Under each wing of the drone a removable plate carries two speed controllers and a small board. The 0.5 mm skin around it can't hold screws. Design what goes inside the skin there to hold the plate.

Coordinates are x forward from the masts and y outboard from the centreline. The skin's opening has corners at (-112, 325), (58, 325), (-41, 484) and (-112, 484). The plate fills it with 0.4 mm to spare, and its M3 screws come up at (-90, 331), (21, 331), (-53, 478) and (-90, 478).

Ribs stand at y = 320 and y = 491. Another rib, 3 mm thick, crosses above at y = 434 to 437, with 2 mm free between it and the skin's inside. The controllers reach from x = -97 to -29 and from y = 340 to 407, the board from x = -28 to 8 and from y = 340 to 382, with its corners rounded to 3 mm. In a landing the plate pulls with about 12 N. We need 80 a year, half for each wing.

With 12 N on four screws, strength hardly matters. What matters is a flat seat for the plate and a sound bond to the skin.

It is a frame of 2 mm plywood, cut on the laser, 15 mm wide all round. The inner 12 mm form the lip against which the plate is screwed. The outer 3 mm are bonded on the skin. That strip is narrow, so the frame is also bonded to the rib that crosses it.

The opening starts at y = 337 and x = -100, which lets the controllers through with about 3 mm to spare. Its front edge follows the swept wing, and the board's outer front corner passes it with 1.4 mm to spare.

Four 4 mm holes take tee nuts for the M3 screws. The frame is flat and has no features on either face, so the same piece turned over fits the other wing.

CAD program (CadQuery, mm):

```python
"""Hatch doubler."""

import math
import cadquery as cq

NOSE_X, LEAD_SWEEP = 325, 32
BLEND = 60
PLY = 2
HATCH_LIP = 12
DRIVE_BAY_Y, DRIVE_BAY_REAR, DRIVE_BAY_SET = (337, 472), -100, 78
TEE_D = 4


def tan(degrees):
    return math.tan(math.radians(degrees))


def station(y):
    """Distance from the centre line, rounded where the two halves blend."""
    return abs(y) if abs(y) >= BLEND else (BLEND + y * y / BLEND) / 2


def lead(y):
    return NOSE_X - tan(LEAD_SWEEP) * station(y)


def nose_set(y):
    """Length along x for each millimetre measured square to the swept front edge."""
    return math.hypot(1, tan(LEAD_SWEEP) * min(abs(y) / BLEND, 1))


def outline(points, radius, thickness):
    """A flat plate through the points, with rounded corners."""
    return (
        cq.Workplane("XY")
        .polyline(points)
        .close()
        .extrude(thickness)
        .edges("|Z")
        .fillet(radius)
    )


def drive_corners(grow):
    y0, y1 = DRIVE_BAY_Y[0] - grow, DRIVE_BAY_Y[1] + grow
    front = [(lead(y) - DRIVE_BAY_SET + grow * nose_set(y), y) for y in (y0, y1)]
    return [(DRIVE_BAY_REAR - grow, y0), *front, (DRIVE_BAY_REAR - grow, y1)]


def drive_screws():
    a, b, c, d = drive_corners(HATCH_LIP / 2)
    return [(a[0] + 16, a[1]), (b[0] - 26, b[1]), (c[0] - 8, c[1]), (d[0] + 16, d[1])]


thickness = PLY
plan = outline(drive_corners(HATCH_LIP + 3), 3, thickness)
bay = outline(drive_corners(0), 4, thickness)
holes = (
    cq.Workplane("XY")
    .pushPoints(drive_screws())
    .circle(TEE_D / 2)
    .extrude(thickness)
)

result = plan.cut(bay).cut(holes)
```
